This block joins a luggage robot's post and sill to a steered bogie, and houses the steering drive. Origin: swivel axis, floor; +y toward the rack's end, +x outward.

- Post, 54x90, foot z147, y37-127: M8 at (±17,46), (±8,116); 10 mm ring dowels, 5 deep, at (-17,46), (8,116).
- Sill tube 54x28x3, z86-114, ends y-133; M6 at y-160, -186.
- Floor sheet rises 11° from y-133, z114; M6 at 40 and 90 along it; 40 mm service hole, plugged, at y-7.
- Bearing plate 48x142x16, underside z86, centre y36; M5 at (±16,-27), (±17,100).
- Gears to z114.5: 45 mm at y0 and y42, 30 mm at y76.5.
- Bearing 35x10 at z116; idler bush 12 mm, z115-123; encoder 18 mm, z128.
- Servo 42 mm, face z125, on a 46 mm flange with 18 mm tail; M4 at (±4.5,102.5).
- Cables leave inward above z129.5; slip-ring stay, M3 at y-21.5.
- Bogie turns below z85.
- 4.6 kN upward once; 68 N m steering.
- Drive serviced from below.
- 100 yearly.

Bearing, gears and servo need seats that are true to one another, so the block is milled from 6061-T6. At 100 a year a casting would still need all that machining.

The width is the post's 54 mm. Beside the 48 mm plate that leaves walls of 3 mm, 2.4 behind the seam line, and 3.8 beside the gear rooms, 3.25 where the post's counterbores pass them.

The rooms for gears and servo open downward, so the drive goes in and out with the post in place. The bogie's upward load presses the plate against its seat, and its screws only hold it up. The post's M8 heads bear on 13 mm of metal, from deep counterbores.

The sloping top follows the floor sheet. A spigot 65 mm long fills the sill with 0.3 mm play; its upper face lies level with the sill's inner wall, against which the screws draw it. The cutter's reliefs at its root let the sill seat square.

Under the post, a slot 18.5 mm wide lets the encoder slide toward the swivel axis, where it can be lifted out.

The part in CadQuery (millimetres):

```python
"""Corner block A."""

import cadquery as cq
from math import copysign, cos, radians, sin, sqrt, tan

SPAN = 585
POST_W = 54
POST_FOOT = 147
SWIVEL_Y = 548
POST_Y = SPAN - SWIVEL_Y
PORTS = [(-17, 46), (17, 46), (-8, 116), (8, 116)]
DOWELLED_PORTS = PORTS[::3]
RING_DOWEL = (8.4, 10, 9)
RING_DOWEL_SEAT = 5
SILL_Z = 86
SILL_H = 28
RAMP_Y = 415
RAMP = 11
SILL_TOP = SILL_Z + SILL_H
BLOCK_END, BLOCK_CHAMFER, BLOCK_EDGE, BLOCK_SEAM = 130, 3, 1.2, 0.6
BLOCK_TOE = RAMP_Y - SWIVEL_Y
SILL_WALL, SPIGOT_L, SPIGOT_PLAY, SPIGOT_RELIEF, SILL_SCREWS_Y, BLOCK_TAP = 3, 65, 0.3, 5, (362, 388), 12
RAMP_SCREWS = (40, 90)
MODULE = 1.5
GEAR_TEETH = 28
PINION_TEETH = 18
IDLER_Y = MODULE * GEAR_TEETH
SERVO_Y = IDLER_Y + MODULE * (GEAR_TEETH + PINION_TEETH) / 2
PLATE, PLATE_Y, PLATE_R = (48, 142, 16), 36, 7
PLATE_SCREWS = [(-16, -27), (16, -27), (-17, 100), (17, 100)]
PLATE_TOP = SILL_Z + PLATE[2]
GEAR_ROOM_D, GEAR_ROOM_TOP = 46.4, 115
TOP_BEARING, TOP_BEARING_Z, TOP_LIP = (17, 35, 10), 116, 31.5  # 6003
JOURNAL_BUSH = (12, 8)
SERVO_D = 42
SERVO_Z = 125
TAIL_W, TAIL_R, TAIL_SCREWS = 18, 5, [(s * 4.5, SERVO_Y + 26) for s in (-1, 1)]  # of the servo's flange
POST_SCREW_Z = 134
ENCODER_D = 18
ENCODER_Z = 128
ENCODER_WAY = 18.5
ENCODER_WAY_Z = 130
NOTCH_W = 13
NOTCH_Z = 129.5
STAY_SCREW_Y = -21.5
CLEAR = {2: 2.4, 3: 3.4, 4: 4.5, 5: 5.5, 6: 6.6, 8: 9, 2.2: 2.6, 4.2: 4.6, 4.8: 5.3}
PITCH = {2: 0.4, 3: 0.5, 4: 0.7, 5: 0.8, 6: 1, 8: 1.25}
SLIP = 0.04
RING_FIT = 0.02


def level(z):
    """A horizontal workplane at that height."""
    return cq.Workplane("XY", origin=(0, 0, z))


def bores(face, points, d, depth):
    """Round holes of that depth, from each point of a workplane; a negative depth goes against its normal."""
    return face.pushPoints(points).circle(d / 2).extrude(depth)


def tap_drill(size):
    return round(size - PITCH[size] + 0.001, 1)


def blind_threads(face, points, size, depth):
    """Tapped to that depth; the core hole runs two pitches on."""
    core = depth + copysign(2 * PITCH[size], depth)
    return bores(face, points, size, depth).union(bores(face, points, tap_drill(size), core))


SPIGOT = (POST_W - 2 * (SILL_WALL + SPIGOT_PLAY), SILL_H - 2 * (SILL_WALL + SPIGOT_PLAY))
SPIGOT_TOP = SILL_TOP - SILL_WALL  # the screws draw it against the sill's upper wall
BLOCK_SIDE = [
    (BLOCK_TOE, SILL_Z),
    (BLOCK_END, SILL_Z),
    (BLOCK_END, POST_FOOT),
    (BLOCK_TOE + (POST_FOOT - SILL_TOP) / tan(radians(RAMP)), POST_FOOT),
    (BLOCK_TOE, SILL_TOP),
]
GEAR_AXES = [(0, 0), (0, IDLER_Y), (0, SERVO_Y)]
STAY_SLOT = (NOTCH_W, NOTCH_W - STAY_SCREW_Y)
RAMP_HOLES = [(0, d) for d in RAMP_SCREWS]  # distances up the ramp
SPIGOT_HOLES = [(0, y - SWIVEL_Y) for y in SILL_SCREWS_Y]


def spigot():
    """Both flanks and the tip of the spigot, with a relief for the cutter at each root."""
    x, root, tip = SPIGOT[0] / 2, BLOCK_TOE - 2 * SPIGOT_RELIEF, BLOCK_TOE - SPIGOT_L
    return (
        level(SPIGOT_TOP)
        .moveTo(-x, BLOCK_TOE)
        .lineTo(x, BLOCK_TOE)
        .threePointArc((x - SPIGOT_RELIEF, BLOCK_TOE - SPIGOT_RELIEF), (x, root))
        .lineTo(x, tip + 1)
        .lineTo(x - 1, tip)
        .lineTo(1 - x, tip)
        .lineTo(-x, tip + 1)
        .lineTo(-x, root)
        .threePointArc((SPIGOT_RELIEF - x, BLOCK_TOE - SPIGOT_RELIEF), (-x, BLOCK_TOE))
        .close()
        .extrude(-SPIGOT[1])
    )


def servo_seat():
    """The pocket of the servo's flange: a disc that centres it, and a tail that takes its torque."""
    r, x = GEAR_ROOM_D / 2, TAIL_W / 2
    tip = PLATE_Y + PLATE[1] / 2 - SERVO_Y
    root = sqrt((r + TAIL_R) ** 2 - (x + TAIL_R) ** 2)  # where the root fillets meet the tail
    disc_x, disc_y = (x + TAIL_R) * r / (r + TAIL_R), root * r / (r + TAIL_R)  # and the disc
    return (
        level(PLATE_TOP)
        .center(0, SERVO_Y)
        .moveTo(-disc_x, disc_y)
        .threePointArc((0, -r), (disc_x, disc_y))
        .tangentArcPoint((x, root), relative=False)
        .lineTo(x, tip - TAIL_R)
        .tangentArcPoint((x - TAIL_R, tip), relative=False)
        .lineTo(TAIL_R - x, tip)
        .tangentArcPoint((-x, tip - TAIL_R), relative=False)
        .lineTo(-x, root)
        .tangentArcPoint((-disc_x, disc_y), relative=False)
        .close()
        .extrude(SERVO_Z - PLATE_TOP)
    )


part = (
    cq.Workplane("YZ")
    .polyline(BLOCK_SIDE)
    .close()
    .extrude(POST_W / 2, both=True)
    .edges("|Z and >Y")
    .chamfer(BLOCK_CHAMFER)
)
part = (
    part.edges()
    .filter(lambda e: e.Center().z > SILL_TOP + 5 and e.BoundingBox().zmin > SILL_TOP - 1)
    .filter(lambda e: abs(e.Center().x) > 1 or e.Center().y > BLOCK_END - 1)
    .chamfer(BLOCK_EDGE)
)

# seam line in the outer side, under the post's edge
part = part.cut(level(SILL_Z).center(POST_W / 2, POST_Y).polygon(4, 2 * BLOCK_SEAM).extrude(POST_FOOT - SILL_Z))

# spigot for the sill
part = part.union(spigot())

# seat of the bearing plate and room for the gears
part = part.cut(level(SILL_Z).center(0, PLATE_Y).rect(*PLATE[:2]).extrude(PLATE[2]).edges("|Z").fillet(PLATE_R))
for axis in GEAR_AXES:
    part = part.cut(bores(level(PLATE_TOP), [axis], GEAR_ROOM_D, GEAR_ROOM_TOP - PLATE_TOP))
part = (
    part.cut(servo_seat())
    .cut(bores(level(SERVO_Z), [(0, SERVO_Y)], SERVO_D + 1, 40))
    .cut(bores(level(SERVO_Z), TAIL_SCREWS, 4, BLOCK_TAP))
    .cut(bores(level(SERVO_Z + BLOCK_TAP), TAIL_SCREWS, CLEAR[4], 40))
)
for axis, through, seat, z in zip(
    GEAR_AXES,
    (TOP_LIP, JOURNAL_BUSH[0]),
    (TOP_BEARING[1] - RING_FIT, ENCODER_D + SLIP),
    (TOP_BEARING_Z, ENCODER_Z),
):
    part = part.cut(bores(level(GEAR_ROOM_TOP), [axis], through, 40)).cut(bores(level(z), [axis], seat, 40))

ramp = cq.Workplane(
    cq.Plane(
        origin=(0, BLOCK_TOE, SILL_TOP),
        xDir=(1, 0, 0),
        normal=(0, -sin(radians(RAMP)), cos(radians(RAMP))),
    )
)
part = (
    part.cut(bores(level(POST_FOOT), DOWELLED_PORTS, RING_DOWEL[1], -RING_DOWEL_SEAT))
    .cut(bores(level(POST_FOOT), PORTS, CLEAR[8], -20))
    .cut(bores(level(POST_SCREW_Z), PORTS, 13.5, SILL_Z - POST_SCREW_Z))
    .cut(blind_threads(level(PLATE_TOP), PLATE_SCREWS, 5, BLOCK_TAP))
    .cut(bores(level(SILL_TOP), SPIGOT_HOLES, 6, -SILL_H))
    .cut(blind_threads(ramp, RAMP_HOLES, 6, -BLOCK_TAP))
)

# the encoder slides out from under the post to the service plug
part = part.cut(
    level(ENCODER_WAY_Z)
    .center(0, IDLER_Y / 2)
    .slot2D(IDLER_Y + ENCODER_WAY, ENCODER_WAY, 90)
    .extrude(POST_FOOT - ENCODER_WAY_Z)
)

# way for the cables of slip ring and encoder
part = part.cut(level(NOTCH_Z).center(-POST_W / 2, 0).rect(POST_W, NOTCH_W).extrude(30))

# seat of the slip ring's stay, under the service plug
part = part.cut(
    level(NOTCH_Z)
    .center(0, STAY_SCREW_Y / 2)
    .slot2D(STAY_SLOT[1], STAY_SLOT[0], 90)
    .extrude(POST_FOOT - NOTCH_Z)
)
part = part.cut(blind_threads(level(NOTCH_Z), [(0, STAY_SCREW_Y)], 3, -BLOCK_TAP / 2))

result = part
```
